When this toy aircraft comes down on thick carpet or on an object left on the floor, something cheap should touch it before the fuselage's tail does. Please design that skid.

Heights are from the ground with the aircraft on its feet; x is from its centre plane. The fuselage's side walls stand at x ±14.1. Each has a notch, open at the top and centred 50 mm behind the aircraft's middle. Its floor is at 30.5 mm, where it is 5.5 mm wide along the fuselage; it widens evenly to 5.8 mm at 44.5 mm. Up to 34 mm a pillar thickens each wall inward to 2 mm and has the same notch. The upper shell later closes both notches at 44.5 mm. Between the pillars the fuselage is free at that height. Its belly lies at 25 mm, and its tail ends 8 mm behind the notches' middle. Outside it, the rotor guards begin at 36 mm, so keep below them there. They are fitted after the skid.

The feet must touch first in a level landing. Allow for 5 N fore and aft at the lowest point. We need 100,000 a year, fitted by hand with no tools.

The upper shell already closes the notches, so I let it trap the skid and use no fasteners. Two lugs drop into the notches, and thin horns fill these up to 44.5 mm, where the shell holds them down. Lugs and horns are 0.15 mm narrower than the notches over their whole height. Both taper, so at equal width 0.1 mm of excess would jam the skid 4.8 mm above its seat.

The skid is a closed frame in polypropylene. Its bar lies 4 mm above the ground, clear in a level landing. The legs stand at x ±19.2 and turn inward at 34 mm, 2 mm under the guards. A tie 1.4 mm square crosses the fuselage between the lugs and stops the legs from spreading.

A fore-and-aft pull bends the legs most at the top, so they deepen from 3.6 mm at the bar to 5.35 mm at the seat. With 2.5 N on each leg and a lever of 24 mm, a section of 1.75 x 5.2 mm sees about 7.6 MPa. The shoulders are cored from both faces to avoid thick plastic; their strength in twist is to be tested. The flat frame parts on its middle plane. Its faces along the draw are up to 2.8 mm deep on each side. Straight, they would miss the 0.5° that they need to leave the mould, so they have 0.6°, which takes at most 0.03 mm off each.

The model, in CadQuery:

```python
"""Tail skid."""

import math
import cadquery as cq

DRAFT = 1.0
FINE_DRAFT = 0.6  # taper of each notch's two sides, of the horn that fills it, and of the frame's faces along the draw
PLAY = 0.15
SEAM = 44.5
TUB_HALF = 14.3
SKID_Y, SKID_HALF, SKID_LOW, SKID_DEPTH, SKID_BAR = 50, 19.2, 4, 3.6, 1.8
SKID_SEAT, SKID_TOP, SKID_ROOT, SKID_TIE, SKID_JAMB, SKID_HORN = 30.5, 34, 5.5, 1.4, 2, 1  # its top passes through the fuselage


def tan(degrees):
    return math.tan(math.radians(degrees))


def across(y):
    """The workplane square to the fuselage at y; sketches on it read x, z."""
    return cq.Workplane("XZ", origin=(0, y, 0))


def both_sides(half):
    """The corners of an outline from those of its +x half."""
    return [*half, *[(-x, y) for x, y in reversed(half)]]


def tub_half(z):
    return TUB_HALF - (SEAM - z) * tan(DRAFT)


def rounded(half, radius):
    """The outline across the fuselage at SKID_Y, with its outermost corners rounded."""
    outline = cq.Wire.makePolygon([cq.Vector(x, SKID_Y, z) for x, z in both_sides(half)], close=True)
    reach = max(x for x, _ in half)
    return outline.fillet2D(radius, [v for v in outline.Vertices() if abs(abs(v.X) - reach) < 1e-4])


def drafted(outline, depth, draft):
    """A solid from an outline along y; it narrows with a positive draft and keeps its corners sharp."""
    end = outline.offset2D(-abs(depth) * tan(draft), "intersection")[0]
    return cq.Solid.makeLoft([outline, end.translate(cq.Vector(0, depth, 0))])


def make_skid():
    """A closed frame; its legs deepen toward two lugs, whose horns fill the lower shell's notches up to the upper shell."""
    leg, side, jamb = SKID_HALF - SKID_BAR, tub_half(SKID_SEAT) + PLAY / 2, tub_half(SKID_TOP) - SKID_JAMB
    frame = rounded([(SKID_HALF, SKID_LOW), (SKID_HALF, SKID_TOP), (tub_half(SKID_TOP), SKID_TOP), (TUB_HALF, SEAM), (TUB_HALF - SKID_HORN, SEAM), (tub_half(SKID_TOP) - SKID_HORN, SKID_TOP)], SKID_BAR)
    opening = rounded([(leg, SKID_LOW + SKID_BAR), (leg, SKID_SEAT - 2.5), (side, SKID_SEAT - 1), (side, SKID_SEAT), (jamb, SKID_SEAT), (jamb, SKID_TOP - SKID_TIE)], 0.8)
    skid = cq.Workplane()
    for way in (1, -1):  # it parts on its middle plane
        half = cq.Workplane(obj=drafted(frame, way * SKID_ROOT, FINE_DRAFT))
        half = half.cut(cq.Workplane(obj=drafted(opening, way * SKID_ROOT, -FINE_DRAFT)))
        skid = half if way == 1 else skid.union(half)

    root = (SKID_ROOT - PLAY) / 2  # lugs and horns drop into the notches by hand
    side_view = (
        cq.Workplane("YZ", origin=(-SKID_HALF - 1, SKID_Y, 0))  # the side view reaches past the frame's ends
        .polyline(both_sides([(SKID_DEPTH / 2, 0), (SKID_DEPTH / 2, SKID_LOW), (root, SKID_SEAT), (root + (SEAM + 1 - SKID_SEAT) * tan(FINE_DRAFT), SEAM + 1)]))
        .close()
        .extrude(2 * SKID_HALF + 2)
    )
    skid = skid.intersect(side_view)

    for way in (1, -1):  # between the lugs it is only a tie; the shoulders are cored from both faces
        face = SKID_Y + way * SKID_TIE / 2
        gap = across(face).pushPoints([(0, SKID_TOP)]).rect(2 * jamb, 2 * (SKID_TOP - SKID_SEAT))
        cores = (
            across(face)
            .pushPoints([(sx * (SKID_HALF + jamb) / 2, (SKID_SEAT + SKID_TOP) / 2) for sx in (1, -1)])
            .slot2D(SKID_HALF - jamb - 2.4, SKID_TOP - SKID_SEAT - 2)
        )
        for outline in gap.vals() + cores.vals():
            skid = skid.cut(cq.Workplane(obj=drafted(outline, way * SKID_ROOT, -FINE_DRAFT)))
    return skid


result = make_skid()
```
